A vacuum gripper and its sack, 450 N in all, hang from a manipulator's forearm by this hollow connector, which also carries the suction air. Above it is the forearm's steel end plate, 6 mm thick with a 50.4 mm hole; below it is a swivel housing 70 mm across, with an internal M62x1.5 thread 20 mm deep from its top face, in which the end of a turning spindle of 37 mm bore stands 25.2 mm below that face. An M4 set screw through the housing's wall, 10 mm below the same face, locks the thread. An operator's side push of 100 N acts 240 mm further down, the connection must be airtight at 200 mbar and come apart for service, and 60 a year are required.

Air, load and a removable joint all share one axis, so this is a turned tube. S355 welds well to the end plate. The bore is 42 mm, wider than the spindle's 37 mm, so the connector never chokes the flow.

A 50 mm spigot centres it in the plate and stands 3 mm through. Under the plate is a collar 66 mm across and 10 mm thick, which takes the weld on top and gives the housing a flat shoulder to tighten against.

The M62x1.5 end reaches 18 mm into the housing, which leaves 7 mm to the turning spindle. The housing's set screw bears on this thread, so that turning the sack cannot unscrew it. A parallel thread and a bare steel shoulder are not airtight by themselves, and the set screw's hole lets air into the thread below the shoulder. So the shoulder and the whole length of the thread are coated with a non-hardening thread sealant when the housing is screwed on, and it can still be unscrewed for service. A relief 3 mm long and 59.6 mm across lets the thread run out at the shoulder. It is the thinnest place below the collar, yet the side push makes only 24 N·m / 15,700 mm³ = 1.5 MPa there. The sizes come from the airway and the housing, not from strength.

CAD program (build123d, mm):

```python
"""Swivel nipple, upright. z = 0 is the end plate's underside; the housing's top face is at z = -10."""

from math import hypot
from build123d import *

HOSE_BORE = 50
ARM_CAP_T = 6
DUCT_D = 42
NIPPLE_D, NIPPLE_T, NIPPLE_THREAD, NIPPLE_L = 66, 10, 62, 18


def polygon(points, plane=Plane.XY):
    with BuildSketch(plane) as sketch:
        with BuildLine():
            Polyline(*points, close=True)
        make_face()
    return sketch.sketch


def lathe_section(outside, inside=None, edge=0.5):
    """Half the section of a turned piece. Each side is z, diameter, z, diameter ... z from the bottom up; every edge that stands out is chamfered, but not a groove's."""
    def side(run, sign):
        z, d = run[::2], run[1::2]
        groove = [0 < k < len(d) - 1 and sign * d[k] < min(sign * d[k - 1], sign * d[k + 1]) for k in range(len(d))]
        points = []
        for k, size in enumerate(d):
            for end, other, way in ((z[k], k - 1, 1), (z[k + 1], k + 1, -1)):
                step = sign * (size - d[other]) / 2 if 0 <= other < len(d) else 9
                if size and step > 0 and not (0 <= other < len(d) and groove[other]):
                    c = min(edge, step / 2 if step > 0.6 else step)
                    points += [(size / 2 - sign * c, end), (size / 2, end + way * c)][::way]
                else:
                    points.append((size / 2, end))
        return [p for p, q in zip(points, [None, *points]) if q is None or hypot(p[0] - q[0], p[1] - q[1]) > 1e-6]
    return polygon(side(outside, 1) + side(inside or (outside[0], 0, outside[-1]), -1)[::-1], Plane.XZ)


# Shoulder and whole thread are coated with non-hardening thread sealant when the housing is screwed on
foot = -NIPPLE_T - NIPPLE_L
with BuildPart() as part:
    revolve(lathe_section((foot, NIPPLE_THREAD, -NIPPLE_T - 3, NIPPLE_THREAD - 2.4, -NIPPLE_T, NIPPLE_D, 0, HOSE_BORE, ARM_CAP_T + 3), (foot, DUCT_D, ARM_CAP_T + 3)), Axis.Z)

result = part.part
```
